Three spur gears in a row run in oil on the side of a robot's hand, and their room needs a lid. Place the datum at the first gear's axis, in the plane of the housing's milled rim; the other axes lie at 50 and 100 mm.

- The rim's outline is 218 by 118 with rounded ends. The opening is 180 by 84, from 42 mm behind the first axis to 38 mm beyond the last.
- Eight M6 threads lie 50 mm from the two end axes: at 80, 150, 210 and 280 degrees round the first, and mirrored round the last.
- A 1.5 mm gasket lies between.
- The middle gear's pin ends level with the rim, and the gear's hub stands 0.8 proud of it. The lid must keep both in.
- Splashed oil, no pressure; IP65 outside.
- Weight on the hand counts against payload. 1,500 a year.

Nothing here needs depth, because the gasket already lifts the lid clear of the gear's hub: by 0.7 mm as laid, and still by 0.3 mm once the screws squeeze it by a quarter. A flat plate does the job, laser cut with its holes in one pass. A cast or pressed lid would need tooling and gain nothing.

The plate is aluminium 5052, about a third of the weight of steel. It is 6 mm thick because the screws on the long sides are 83 mm apart, and the plate must press the gasket between them.

The outline is 216 by 116, so it stays 1 mm inside the rim and doesn't overhang if it sits slightly off. Eight 6.6 mm holes take the screws. The plain inner face also stops the pin from leaving its blind hole. The plate is tumbled to take off the laser's burr, then powder coated on the outside only. The inner face stays bare, because the turning hub can touch it and would rub the powder off into the oil.

The model, in CadQuery:

```python
"""Gear cover. The origin is on the first gear's axis, in the lid's inner face: the gasket's 1.5 mm above the rim. x runs along the gears, z outward."""

import math
import cadquery as cq

CLEAR = {3: 3.4, 4: 4.5, 5: 5.5, 6: 6.6, 8: 9, 10: 11, 12: 13.5, 16: 17.5, 24: 26}  # ISO 273


def polar(x, r, angle):
    t = math.radians(angle)
    return (x + r * math.cos(t), r * math.sin(t))


TRANSFER_MODULE = 2
TRANSFER_TEETH = 25
IDLER_AT = TRANSFER_MODULE * TRANSFER_TEETH
CROSS_AT = IDLER_AT * 2
CASE_R = 59
COVER_T = 6
COVER_SCREWS = [polar(0, CASE_R - 9, a) for a in (80, 150, 210, 280)] + [polar(CROSS_AT, CASE_R - 9, a) for a in (100, 30, -30, -100)]


def case_face(less=0):
    r = CASE_R - less
    return cq.Sketch().rect(CROSS_AT + 2 * r, 2 * r).vertices().fillet(r - 1).reset()


cover = (
    cq.Workplane("XY", origin=(IDLER_AT, 0, 0))
    .placeSketch(case_face(1))
    .extrude(COVER_T)
    .faces(">Z")
    .workplane(origin=(0, 0, COVER_T))
    .pushPoints(COVER_SCREWS)
    .hole(CLEAR[6])
)

result = cover
```
